Two latches hold each filter lid of a pool robot shut. A fingertip, with no more than 10 N, should free each one and then lift the lid by its edge.

Use the catch as datum: the lower edge of a fixed plastic ledge on the body, 2.8 mm thick. A barb reaches under it through a window in the pocket's front wall, 9.9 mm wide at the ledge and 3 mm deep. Distances run back from it, under the lid, and up.
- The lid offers a mounting seat 2.3 mm up: a 6 mm screw boss 20.2 mm back, a rib from it forward to a 10 mm wide cross rib 9.4 mm back, and an upright key 1.4 × 3.2 mm, 13.5 mm back.
- The pocket for the latch is 14 mm wide. It starts 0.2 mm behind the edge, is 12.5 mm deep at its foot and ends 22.7 mm down.
- The finger comes from above, in front of the latch, and reaches to 3 mm above the datum.

A pull on the lid must not open it. It works wet, in chlorine and grit, several times a week for years. Yearly quantity: 80,000.

A separate spring and pivot would clog and corrode, so the latch is one piece of acetal, which flexes repeatedly and doesn't mind water. It is a U: one leg is fixed under the lid, the other rises freely behind the ledge as a finger tab.

The shallow pocket limits the spring's length, so the U hangs 21 mm below the catch. The free leg is 1.8 mm thick and 13 mm wide at the catch, 11 mm at the bend. To clear the ledge its barb must move back about 1.3 mm. With a finger 26 mm above the bend the leg alone would take about 6 N, but the bend and the fixed leg give as well: about 3.5 N is enough, and strains the leg by roughly 0.5%. The fixed leg is 2.5 mm, so that it gives less than the tab.

The barb is 7 mm wide with a square upper face. It sits in front of its leg, so a pull on the lid bends the leg toward the ledge and hooks it deeper. Its lower face slopes, and the lid clicks shut when pushed. The foot has a slot for the key and one screw hole, which keep the latch from turning. Both fit closely: with 0.4 mm a side round the key and 0.25 mm round the screw, tightening the screw could turn the latch by nearly 5° and carry the barb 1.5 mm sideways, where the window leaves a 9 mm barb only 0.4 mm. So the slot is 1.6 mm wide at the seat and the hole 3.1 mm, which leaves 0.1 mm a side at each, and the barb strays by 0.4 mm at most. At 7 mm wide it has 1.4 mm a side in its window. The 13 mm tab has only 0.5 mm a side in its pocket, so if the lid too shifts sideways, the tab meets the pocket's wall before the barb can meet the window's edge.

The part in FreeCAD (millimetres):

```python
"""Lid latch. A U-spring that is screwed under the lid. Its free leg rises behind the finger recess as a tab with a square barb, which a pull draws further in; a fingertip presses the tab back and lifts the lid by its edge.
x runs along the ledge, y back and z up; the datum, the ledge's lower edge, lies at y = 44.3, z = 199.2, and the latch's middle at x = 0."""

import math
import FreeCAD as App
import Part
from FreeCAD import Vector

WALL = 2.8
DRAFT = 1.0
SHUT_OFF = 3  # draft of an opening, where steel shuts on steel
LATCH_HOLE = 3.1  # close round its 2.9 mm screw, so that the latch can't turn
FINGER_Z = 202
LATCH_HALF = 6.5
LATCH_Z = (178, 210.5)
LATCH_GAP = 5
LATCH_Y = 45.3
LATCH_LEGS = (1.8, 2.6)
BARB = (3.5, 2.3)  # half width and reach
BARB_Z = FINGER_Z - WALL - 0.3
LATCH_SEAT, LATCH_KEY, LATCH_SCREW_Y, LATCH_END = BARB_Z + LATCH_LEGS[1], (56.2, 59.4), 64.5, 69  # the latch's foot lies on two ribs and a boss of the lid, over a key


def tan(degrees):
    return math.tan(math.radians(degrees))


def ruled(*outlines):
    return Part.makeLoft(list(outlines), True, True)


def oblong(x0, x1, y0, y1, z):
    return Part.makePolygon([Vector(x0, y0, z), Vector(x1, y0, z), Vector(x1, y1, z), Vector(x0, y1, z), Vector(x0, y0, z)])


def block(x0, x1, y0, y1, z0, z1, draft=0.0):
    """A block with this plan at z0, whose sides lean in toward z1 by the draft."""
    d = abs(z1 - z0) * tan(draft)
    return ruled(oblong(x0, x1, y0, y1, z0), oblong(x0 + d, x1 - d, y0 + d, y1 - d, z1))


def latch_sides():
    """All that lies between a latch's two sides, which lean in both ways from its foot."""
    outlines = []
    for z, lean in ((LATCH_Z[0] - 1, SHUT_OFF), (BARB_Z, 0), (LATCH_Z[1] + 1, DRAFT)):
        half = LATCH_HALF - abs(z - BARB_Z) * tan(lean)
        outlines.append(oblong(-half, half, 30, 80, z))
    return ruled(*outlines)


def corner(shape, z, y0, y1):
    """The edges along x at this height, between y0 and y1."""
    found = []
    for e in shape.Edges:
        c = e.CenterOfMass
        if abs(c.x) < 0.01 and abs(c.z - z) < 0.01 and y0 < c.y < y1:
            found.append(e)
    return found


y, (low, top), (tab, root), (half, reach) = LATCH_Y, LATCH_Z, LATCH_LEGS, BARB
back = y + tab + LATCH_GAP + root

side = [(y + 0.15, top), (y, BARB_Z), (y + 0.25, low), (back - 0.25, low), (back, BARB_Z), (LATCH_END, BARB_Z), (LATCH_END - 0.1, LATCH_SEAT), (back - root + 0.2, LATCH_SEAT),
        (back - root - 0.1, low + root), (y + tab + 0.2, low + root), (y + tab - 0.15, top)]
points = [Vector(-LATCH_HALF - 1, py, pz) for py, pz in side]
part = Part.Face(Part.makePolygon(points + points[:1])).extrude(Vector(2 * (LATCH_HALF + 1), 0, 0))
part = part.makeFillet(3.6, corner(part, low, y, back))
part = part.makeFillet(1.8, corner(part, low + root, y, back))
part = part.makeFillet(1.2, corner(part, BARB_Z, back - 1, back + 1))
part = part.common(latch_sides())

barb = ruled(*[oblong(-x, x, y - out, y + 1, z) for x, out, z in ((half - 0.15, -0.3, BARB_Z - 7), (half - 0.02, reach - 0.02, BARB_Z - 1), (half, reach, BARB_Z))])
part = part.fuse(barb).removeSplitter()

key = block(-0.66, 0.66, LATCH_KEY[0] - 0.3, LATCH_KEY[1] + 0.3, BARB_Z, LATCH_SEAT, -SHUT_OFF)  # 1.6 wide at the seat, 0.1 a side round the key
hole = Part.makeCylinder(LATCH_HOLE / 2, root + 2, Vector(0, LATCH_SCREW_Y, BARB_Z - 1))
part = part.cut(key).cut(hole)

result = part
Part.show(result)
```
